We want a smooth, sealed face on the sloping front of a bench tester, round its touch display and printer. Datum: middle of the slope's lower edge, x right, y up the slope.

The steel panel behind is flat, 422 mm wide and 131.8 mm high. Its lower corners are quarter ellipses, 20 mm wide and 31 mm high.

Display, centred at (79, 69): the panel's opening is 168 × 103 mm and the glass in it 165 × 100 mm. The glass lies 1 mm below the panel's face, with a 1 mm foam tape frame on its border. A picture area of 155 × 87 mm must stay open to the finger.

Printer, centred at (−120, 68): a body of 102.4 × 56.4 mm passes through, and its 113 × 66 mm bezel lies on top.

It is wiped with alcohol throughout each shift and meets spilt water. Volume is 100 a year, which pays for no cutting die.

Alcohol and water decide the material: polyester (PET) withstands both. I use a 0.5 mm self-adhesive sheet, cut by laser because 100 a year do not pay for a die.

The sheet is 412 × 121.8 mm, which leaves a 5 mm border of panel all round. Its lower corners have a radius of 30 mm. A square corner there would stick out past the panel's elliptical one, since (15/20)² + (26/31)² = 1.3, and anything above 1 lies outside.

The display window is 157 × 89 mm, so the sheet laps the glass by 4 mm at the sides and 5.5 mm above and below. It bridges the 1.5 mm gap between glass and steel, and the foam tape under the lap seals it. A window of the picture's own size with 3 mm corner radii would cover 1.2 mm of each corner of the picture, measured along the diagonal. With those radii even the larger window would clear the corners by only 0.2 mm, too little for a sheet laid by hand. Its radii are therefore 1 mm, and it clears the picture by 1 mm all round. I ask the foam frame's designer for the same opening, 157 × 89 mm with 1 mm radii, or the foam would cover the corners instead.

The printer window, 103 × 57 mm, clears the body by 0.3 mm. The bezel hides its edge by 4.5 to 5 mm. It does not seal it: by itself, it would let spilt water creep under and run through the 0.3 mm gap into the housing. So an unbroken frame of closed-cell foam tape, 4 mm wide, 0.5 mm thick and adhesive on both faces, goes under the bezel before the printer is fitted. The printer then sits up to 0.5 mm higher. The clamp that holds it from behind needs no change: its 4 mm foam pads are squeezed by up to 1.8 mm instead of 1.3 mm.

CAD program (build123d, mm):

```python
"""Overlay."""

from math import radians, sin
from build123d import *

WIDTH = 422
CREASE_Z = 67
RIM_Z = 168
SLOPE = 50
SLOPE_L = (RIM_Z - CREASE_Z) / sin(radians(SLOPE))
OVERLAY_T, OVERLAY_INSET, OVERLAY_R = 0.5, 5, 30
SCREEN_AT, SCREEN_WINDOW, SCREEN_R = (79, 69), (157, 89), 1  # 1 clear of the picture all round
PRINTER_AT = (-120, 68)
PRINTER_CUTOUT = (103, 57)  # a frame of foam tape round it seals the bezel to the sheet


def console_windows(screen_size, screen_radius):
    with BuildSketch() as windows:
        with Locations(SCREEN_AT):
            RectangleRounded(*screen_size, screen_radius)
        with Locations(PRINTER_AT):
            RectangleRounded(*PRINTER_CUTOUT, 1)
    return windows.sketch


with BuildPart() as overlay:
    with BuildSketch() as outline:
        with Locations((0, SLOPE_L / 2)):
            Rectangle(WIDTH - 2 * OVERLAY_INSET, SLOPE_L - 2 * OVERLAY_INSET)
        fillet(outline.vertices().group_by(Axis.Y)[0], OVERLAY_R)
        fillet(outline.vertices().group_by(Axis.Y)[-1], 1)
    extrude(amount=OVERLAY_T)
    extrude(console_windows(SCREEN_WINDOW, SCREEN_R), OVERLAY_T, mode=Mode.SUBTRACT)

result = overlay.part
```
